At each rear corner of a vehicle's deck, a guard rail has to turn from the side to the back. Taking the vehicle's centre and the deck's top as datum, the side rails end 1340 mm back, with their outer faces 747 mm out; the rear rails end 575 mm out, with their outer faces 1497 mm back. The highest rail's top is 818 mm above the deck and the lowest rail lies on it. There is no other upright here, so this part carries the upper rails and takes a 300 N push at the top. It should follow the body below, which measures 1500 x 750 mm to its faces and has corners of 90 mm radius. Left and right corners together need 40 a year.

I make post and corner in one: a 3 mm S235 sheet, laser-cut, bent round and powder coated with the welded rails. A square tube post would either stand out past the rounded body or leave the corner open.

The sheet's outside follows the body's 90 mm radius. Its legs run forward to 1300 mm and inward to 535 mm, so each laps 40 mm over the rail ends and gives length for welds. It is 818 mm high, from the deck to the top of the rail. A 300 N push at the top gives 245 N m at the foot. Bent like this, the section has a modulus of about 19,700 mm³ about its weakest axis, so the stress is about 12 MPa. There are no holes, and top and bottom are alike, so the same panel turned upside down fits the other corner.

CAD program (CadQuery, mm):

```python
"""Corner panel. x runs back from the vehicle's centre; z = 0 lies at half the panel's height, 409 above the deck."""

import cadquery as cq

DECK_Z = 470
HALF_L = 1500
HALF_W = 750
CORNER_R = 90
RAIL_TOP = 1288
PANEL_FROM = 1300
PANEL_RETURN = 535
PANEL_T = 3

half = (RAIL_TOP - DECK_Z) / 2
panel = (
    cq.Workplane("XY")
    .moveTo(PANEL_FROM, -HALF_W)
    .lineTo(HALF_L - CORNER_R, -HALF_W)
    .tangentArcPoint((HALF_L, -HALF_W + CORNER_R), relative=False)
    .lineTo(HALF_L, -PANEL_RETURN)
    .lineTo(HALF_L - PANEL_T, -PANEL_RETURN)
    .lineTo(HALF_L - PANEL_T, -HALF_W + CORNER_R)
    .tangentArcPoint((HALF_L - CORNER_R, -HALF_W + PANEL_T), relative=False)
    .lineTo(PANEL_FROM, -HALF_W + PANEL_T)
    .close()
    .extrude(half, both=True)
)

result = panel
```
